- This part fastens a cable's braid to a plug body, so that a 90 N pull never reaches the soldered wires.
- Datum: the shoulder in the body that stops the part, x 0, forward positive; all on the cable's axis, in mm.
- The braid is spread to 8.0 across over a rigid tube, 7.5 across, from x 0 to 8.5.
- The body's bore is 8.1 behind the shoulder and 9.3 ahead of it.
- Conductive tape starts at x 5.3.
- Before fastening, the part must pass over the 8.0 sleeve of the cable.
- It must keep good electrical contact with tinned braid from 0 to 70 °C.
- 150,000 a year.

Passing over the sleeve and then gripping the braid calls for a ring that can be shrunk in place. It is cut from C260 brass tube, 9 mm across with a 0.4 mm wall, because this brass is ductile enough to crimp. It is tumbled and tinned to suit the braid. The 8.2 mm bore clears the sleeve by 0.1 mm all round.

The ring is 5 mm long and stops short of the tape. Only its middle 2.6 mm is crimped, to a bore of 7.8 mm. That flattens the braid from 0.25 to 0.15 mm against the tube.

The ends keep their full 9 mm, so the rear end has a flat ring to bear on the shoulder: 90 N over 10.8 mm² is 8 MPa. The hold of the crimp on the braid must be proved by a pull test.

The part in CadQuery (millimetres):

```python
"""Shield ferrule. A ring of tube, with its middle crimped down until the braid is flattened on the support."""

import cadquery as cq

FERRULE_L = 5
FERRULE_D = 9
FERRULE_WALL = 0.4
CRIMP_L = 2.6
CRIMP_D = 7.8

bore, waist, slope = FERRULE_D / 2 - FERRULE_WALL, CRIMP_D / 2, 0.5
inside = [(-FERRULE_L / 2, bore), (-CRIMP_L / 2 - slope, bore), (-CRIMP_L / 2, waist)]
inside += [(-x, r) for x, r in reversed(inside)]
outside = [(x, r + FERRULE_WALL * bore / r) for x, r in reversed(inside)]

result = (
    cq.Workplane("XY", origin=(FERRULE_L / 2, 0, 0))
    .polyline(inside + outside)
    .close()
    .revolve(360, (0, 0, 0), (1, 0, 0))
)
```
